A stabilised camera head rolls endlessly on this shaft. Distances count from the face that carries the head, which is held by four M3 screws on a 36 mm circle and centred by an 18.7 mm spigot. Behind it come a motor rotor of 28.65 mm bore from 22 to 30 mm, two 25 x 37 x 7 bearings at 31 to 38 and 48 to 55 with a spacer of 28 x 25.1 x 10 between their inner rings, an M25 x 1 bearing nut at 55 to 61, and a magnet ring of 22.05 mm bore at 62 to 65.5. A slip ring of 12.4 mm enters from the rear as far as 49 mm, and its 5 mm stem, which turns with the shaft, reaches 41. A 4 mm cable runs on to the head. Landing puts 250 N on the head, 110 mm ahead of the front bearing. The need is 60 a year.

Everything here must run true to one axis, so I turn it from aluminium, with seats and thread cut in one chucking. The diameters step down towards the rear, and each part slides on from that end: 28.6 mm for the rotor, 25 for the bearings, then the thread and 22 for the magnet ring. The step at 31 mm is the bearings' shoulder, and the nut clamps both against it.

Landing bends the shaft with 250 x 110 = 27,500 N mm at the front bearing. With a 19 mm bore the section modulus there is 1,022 mm³, which gives 27 MPa, so the shaft can be hollow. That bore leads the cable forward and centres the head's spigot. Further back the slip ring's stem is glued into a short 5.1 mm neck, and a 16 mm bore behind it clears the capsule. The 43 mm flange is 5 mm thick, enough for the four M3 threads.

The model, in FreeCAD:

```python
"""Roll shaft. z points to the rear; the face that carries the head is at z = -1, so a distance from that face is z + 1."""

import math
import FreeCAD as App
import Part
from FreeCAD import Vector

SHAFT_PCD = 36
ROLL_SHAFT = ([(42, -1), (43, -0.5), (43, 4), (31, 4), (31, 21), (28.6, 21), (28.6, 30), (25, 30), (25, 53), (23.4, 53), (23.4, 55.5), (25, 55.5), (25, 60.2), (23.4, 61), (22, 61), (22, 64.5), (21, 65)],
              [(19, -1), (19, 40), (5.1, 40), (5.1, 44), (16, 44), (16, 65)])  # both 6805 slide on, and the nut clamps them


def circle_of(pcd, count, start=0):
    return [(pcd / 2 * math.cos(a), pcd / 2 * math.sin(a)) for a in (math.radians(start + 360 * k / count) for k in range(count))]


def half_section(outside, inside):
    points = [Vector(d / 2, 0, z) for d, z in outside + inside[::-1]]
    return Part.Face(Part.makePolygon(points + points[:1]))


shaft = half_section(*ROLL_SHAFT).revolve(Vector(0, 0, 0), Vector(0, 0, 1), 360)
holes = [Part.makeCylinder(1.5, 7, Vector(x, y, -2)) for x, y in circle_of(SHAFT_PCD, 4)]
shaft = shaft.cut(holes)

result = shaft
Part.show(result)
```
